- Bottom plate of a welded cabinet on wheels; 150 a year. Datum: x from the cabinet's rear face, y from its middle.
- On top: two 40 wide sills at y ±223.5, x 20 to 925, and four 40 mm posts at x 85 and 745, y ±263.5.
- Walls to meet: rear 640 wide with 20 mm corners; sides stepping in from ±320 at x 703 to ±285 at x 738; wheel arches outside y ±245 from x 766.5 on.
- Side panels (x 50 to 690) stand on tabs 30 × 1.5 at x 170 and 570, y ±297.25. The bowed door, radius 1290, front at x 972, has such tabs at y ±120.
- Below: a castor at x 36, y ±223.5, with M6 screws at ±22 and ±28 and no access from above; M12 eyes at x 905, y ±150, which screw into tapped pads, 40 mm square and 12 thick, welded on top of the plate.
- One castor may carry 1.25 kN on uneven ground.
- Dusty workshop.

The plate joins everything at the cabinet's foot, so its main job is to put slots and holes in the right places. Cutting it by laser from 3 mm mild steel does that in one operation, and the sheet welds readily to the sills, which give it its stiffness.

The outline follows the walls: 640 wide at the rear, 570 after the step and 490 between the wheel arches. Beside the panels it draws in to y ±304, which still leaves 5 mm of metal outside each slot. The front edge runs 6 mm ahead of the door's face for the same reason.

Panel slots are 32 × 3.2 and door slots 32 × 2.4, so each tab has 1 mm at either end.

The castor holes take clinch nuts, since nobody can hold a nut inside. At 28 mm from the sill's middle, their 11 mm bodies clear its walls by 2.5 mm. The eyes get plain 13.5 mm holes; their thread needs more depth than this sheet has.

The model, in build123d:

```python
"""Floor."""

import itertools
from math import cos, radians, sqrt, tan
from build123d import *

X = Vector(1, 0, 0)
Z = Vector(0, 0, 1)
HIGH = (Align.CENTER, Align.CENTER, Align.MAX)
CUT, KEEP = Mode.SUBTRACT, Mode.INTERSECT


def pm(size, about=0):
    return (about - size, about + size)


def grid(*axes):
    """Every point that the given x, y (and z) values make."""
    return list(itertools.product(*(a if isinstance(a, (tuple, list, range)) else (a,) for a in axes)))


def seats(way, points):
    """A place at each point, with its z along way."""
    return [Location(Plane(p, x_dir=Z if abs(way.X) > 0.9 else X - way * way.X, z_dir=way)) for p in points]


CLEAR = {3: 3.4, 4: 4.5, 5: 5.5, 6: 6.6, 8: 9, 10: 11, 12: 13.5}
CLINCH = {4: (5.4, 7.9, 2), 6: (8.7, 11, 4)}  # shank, body, height
SKIN, HALF, FRONT_HALF, CORNER_R = 1.5, 320, 285, 20
INNER_HALF = FRONT_HALF - SKIN
FLOOR_T = 3
GAP = 2
TAB_PLAY = 1
PANEL_X, STEP_X = (50, 690), 703
STEP_END = STEP_X + HALF - FRONT_HALF
CORNER_X = 940
BOW_R = 1290
BOW_ANGLE = 12
BOW_APEX = CORNER_X + FRONT_HALF * tan(radians(BOW_ANGLE))
BOW_CENTRE = BOW_APEX - BOW_R / cos(radians(BOW_ANGLE))
FRONT_X = BOW_CENTRE + BOW_R
AXLE_X = 880
ARCH_R = 112
ARCH_Y = 245
TUBE = 40
POST_Y = INNER_HALF - TUBE / 2
SILL_Y = POST_Y - TUBE
PANEL_LIP = 15
PANEL_TUCK = 22
PANEL_TAB = 200
TAB_W = 30
DOOR_TAB_Y = 120
LOW_EYE_AT = (905, 150)
CASTOR_AT = (36, SILL_Y)
CASTOR_HOLES = (22, 28)


def on_bow(y, z):
    """A place on the bowed front, with z out of it."""
    out = Vector(sqrt(BOW_R**2 - y**2), y, 0)
    return Location(Plane(out + Vector(BOW_CENTRE, 0, z), x_dir=Z, z_dir=out))


def block(x, y, z, mode=Mode.ADD, r=0, about=Axis.Z):
    """A box between limits; r rounds the edges that run along about."""
    x, y, z = sorted(x), sorted(y), sorted(z)
    box = Solid.make_box(x[1] - x[0], y[1] - y[0], z[1] - z[0], Plane((x[0], y[0], z[0])))
    add(box.fillet(r, box.edges().filter_by(about)) if r else box, mode=mode)


def drill(d, depth, way, points, lead_in=0):
    """Holes whose mouths lie at the points and face way."""
    with Locations(*seats(way, points)):
        Cylinder(d / 2, depth, align=HIGH, mode=CUT)
        if lead_in:
            Cone(d / 2, d / 2 + lead_in, lead_in, align=HIGH, mode=CUT)


def outline(points):
    """A face through corners (u, v), or (u, v, radius)."""
    spots, edges, ends = [Vector(p[:2]) for p in points], [], []
    for k, (p, here) in enumerate(zip(points, spots)):
        come, go = (here - spots[k - 1]).normalized(), (spots[(k + 1) % len(spots)] - here).normalized()
        back = p[2] * tan(radians(come.get_angle(go)) / 2) if len(p) > 2 else 0
        ends.append((here - come * back, here + go * back))
        if back:
            edges.append(Edge.make_tangent_arc(ends[-1][0], come, ends[-1][1]))
    edges += [Edge.make_line(a[1], b[0]) for a, b in zip(ends, ends[1:] + ends[:1]) if (a[1] - b[0]).length > 1e-6]
    face = Face(Wire(edges))
    return face if face.normal_at().Z > 0 else -face


def run(face, way, start, end, mode=Mode.ADD):
    """Extrudes a sketch along X (drawn in y, z), Y (drawn in x, z) or Z (drawn in x, y)."""
    plane = Plane.YZ if way.X else Plane.XZ if way.Y else Plane.XY
    extrude(Pos(way * start) * (plane * face), end - start, dir=way, mode=mode)


def disc(d, at=(0, 0)):
    return Pos(at) * Face(Wire.make_circle(d / 2))


tuck, arch_x = HALF - PANEL_LIP - 1, AXLE_X - ARCH_R - SKIN
side = [(0, HALF, CORNER_R), (PANEL_X[0] - GAP, HALF), (PANEL_X[0] - GAP, tuck), (PANEL_X[1] + GAP, tuck), (PANEL_X[1] + GAP, HALF), (STEP_X, HALF),
        (STEP_END, FRONT_HALF), (arch_x, FRONT_HALF), (arch_x, ARCH_Y), (FRONT_X + 20, ARCH_Y)]
with BuildPart() as floor:
    run(outline([(x, -y, *r) for x, y, *r in side] + side[::-1]), Z, 0, FLOOR_T)
    run(disc(2 * BOW_R + 12, (BOW_CENTRE, 0)), Z, 0, FLOOR_T, KEEP)
    for x, s in grid(pm(PANEL_TAB, sum(PANEL_X) / 2), pm(1)):  # slots for the panels' tabs
        block(pm(TAB_W / 2 + TAB_PLAY, x), pm(1.6, s * (HALF - PANEL_TUCK - SKIN / 2)), (0, FLOOR_T), CUT)
    with Locations(*[on_bow(y, 0) * Pos(0, 0, -SKIN / 2) for y in pm(DOOR_TAB_Y)]):
        Box(4 * FLOOR_T, TAB_W + 2 * TAB_PLAY, 2.4, mode=CUT)
    drill(CLINCH[6][0], FLOOR_T, Z, [(CASTOR_AT[0] + x, s * CASTOR_AT[1] + y, FLOOR_T) for x, y, s in grid(*map(pm, CASTOR_HOLES), pm(1))])
    drill(CLEAR[12], FLOOR_T, Z, grid(LOW_EYE_AT[0], pm(LOW_EYE_AT[1]), FLOOR_T))

result = floor.part
```
